A 75 kg process head does not fit a robot's tool flange directly, and this piece goes between them. The flange is 200 mm across, with a 100 mm pilot bore 8 mm deep, six M10 threads on a 160 mm circle, and a 10 mm pin on that circle, midway between two of them, that stands 13 mm out. The head has a 240 mm face, an 80 mm pilot 6 mm long, and eight M10 threads on a 220 mm circle, at 45°, 75°, 105° and 135° to each side of the flange's pin. A second 10 mm pin, 24 mm long, is pressed into this piece 80 mm from the centre, opposite the first, and stands 10 mm out into a hole in the head. The drive twists the joint with up to 2,500 N m. Keep it light; 1,000 a year.

Two bolt circles of different size call for a disc with two sets of holes. It is turned from 6061-T6, as every gram counts as payload.

- It is 240 mm across and 30 mm thick, with a 6 mm pilot for the flange and an 80 mm bore for the head.
- The six flange screws sit in counterbores 12 mm deep, so their heads lie 2 mm below the head's face.
- The eight head screws come from behind. On their circle an 18 mm washer under each head passes the 200 mm flange by 1 mm.
- Eight screws at 30 kN with a friction of 0.15 hold 3,960 N m.
- The six flange screws bear on aluminium without washers. At 20 kN each they hold 1,440 N m, and the flange's pin takes the rest: 1,060 N m at 80 mm is 13 kN, or 102 MPa on 13 mm of disc. It also shears the pin at 169 MPa, at which a soft one can yield, so the flange's pin must be a hardened one.

The model, in build123d:

```python
"""Tool adapter."""

import math
from types import SimpleNamespace as Sizes
from build123d import *

LEAD = 0.5  # lead-in chamfer
SEAL_LEAD = 1.2
TURNED_LEAD = 20
PLAY = 0.06  # clearance of a pilot, taken off the shaft
CLEAR = {3: 3.4, 4: 4.5, 5: 5.5, 6: 6.6, 8: 9, 10: 11, 12: 13.5, 16: 17.5, 20: 22, 24: 26}
X, Y, Z = Vector(1, 0, 0), Vector(0, 1, 0), Vector(0, 0, 1)
CUT = Mode.SUBTRACT
PILOT = 6  # length of the pilot that enters the flange
FLANGE_HOLES = (160, 6)
FLANGE_PILOT = 100
FLANGE_PIN = 10
ADAPTER_D = 240
ADAPTER_T = 30
ADAPTER_BORE = 80
HEAD_SCREWS, HEAD_PIN = [polar(110, s * a) for s in (-1, 1) for a in (45, 75, 105, 135)], (-80, 0)  # driven from behind, past the flange; they hold 3960 N m
FEATURES = []  # each machined feature as it is modelled, for the machine programs


def note(kind, **sizes):
    FEATURES.append(Sizes(kind=kind, **sizes))


def on(origin, normal, across=None):
    """The plane at origin that looks along normal."""
    return Plane(origin, across or (Y if abs(Vector(normal).X) > 0.99 else X), normal)


def level(z, way=1):
    return on((0, 0, z), Z * way)


def polar(r, degrees):
    return r * math.cos(math.radians(degrees)), r * math.sin(math.radians(degrees))


def circle_of(pcd, count, first=None):
    return [polar(pcd / 2, (180 / count if first is None else first) + 360 * k / count) for k in range(count)]


def outline(points):
    """A sketch through points; a third number rounds that corner."""
    with BuildSketch(mode=Mode.PRIVATE) as sketch:
        flat = [p[:2] for p in points]
        area = sum(a[0] * b[1] - a[1] * b[0] for a, b in zip(flat, flat[1:] + flat[:1]))
        Polygon(*(flat if area > 0 else flat[::-1]), align=None)
        for x, y, r in (p for p in points if len(p) == 3):
            fillet(sketch.vertices().sort_by_distance((x, y, 0))[0], r)
    return sketch.sketch


def round_solid(profile):
    return Solid.revolve((Plane.XZ * outline(profile)).face(), 360, Axis.Z)


def revolved(profile, plane=Plane.XY, points=((0, 0),), mode=Mode.ADD):
    """The profile (radius, height) revolved about the plane's normal at each point."""
    solid = round_solid(profile)
    add([plane * Pos(*p) * solid for p in points], mode=mode)


def contoured(profile):
    revolved(profile)
    note("turned", profile=profile)


def turned(start, outside, inside=(), lead=LEAD, seals=()):
    """A stepped round piece along z from start: (diameter, up to z) outside and inside, each outer corner chamfered; seals: the corners (diameter, z) that a seal passes."""
    def side(steps):
        return [(d / 2, z) for (d, end), begin in zip(steps, [start] + [s[1] for s in steps]) for z in (begin, end)]
    sharp = side(outside) + (side(inside)[::-1] if inside else [(0, outside[-1][1]), (0, start)])
    sharp = [p for k, p in enumerate(sharp) if p[0] or sharp[k - 1][0] or sharp[(k + 1) % len(sharp)][0]]
    profile = []
    for k, p in enumerate(sharp):
        come, go = Vector(p) - Vector(sharp[k - 1]), Vector(sharp[(k + 1) % len(sharp)]) - Vector(p)
        step = min(come.length, go.length)
        c = min(lead, step if step < 0.35 else 0.4 * step)
        ends = [Vector(p) - come.normalized() * c, Vector(p) + go.normalized() * c] if p[0] and come.cross(go).Z > 0 and c > 0.1 else [Vector(p)]
        if (2 * p[0], p[1]) in seals:
            ends = [Vector(p) + run.normalized() * (SEAL_LEAD / math.tan(math.radians(TURNED_LEAD)) if run.Y else SEAL_LEAD) for run in (-come, go)]
        profile += [(round(q.X, 3), round(q.Y, 3)) for q in ends]
    contoured(list(dict.fromkeys(profile)))


def drilled(plane, points, d, depth, counterbore=None, reamed=False, first=False):
    top = [(d / 2, -counterbore[1]), (counterbore[0] / 2, -counterbore[1]), (counterbore[0] / 2, 0)] if counterbore else [(d / 2, 0)]
    revolved([(0, -depth - 0.3 * d), (d / 2, -depth), *top, (0, 0)], plane, points, CUT)
    note("drilled", plane=plane, points=points, d=d, depth=depth, counterbore=counterbore, reamed=reamed, first=first)


FLANGE_PIN_AT = [polar(FLANGE_HOLES[0] / 2, 0)]

with BuildPart() as adapter:
    turned(-PILOT, [(FLANGE_PILOT - PLAY, 0), (ADAPTER_D, ADAPTER_T)], [(ADAPTER_BORE, ADAPTER_T)])
    drilled(level(ADAPTER_T), circle_of(*FLANGE_HOLES), CLEAR[10], ADAPTER_T + 1, (18, 12))
    drilled(level(ADAPTER_T), FLANGE_PIN_AT, FLANGE_PIN, ADAPTER_T + 2, reamed=True)
    drilled(level(ADAPTER_T), [HEAD_PIN], FLANGE_PIN, 15, reamed=True)
    drilled(level(ADAPTER_T), HEAD_SCREWS, CLEAR[10], ADAPTER_T + 1)

result = adapter.part
```
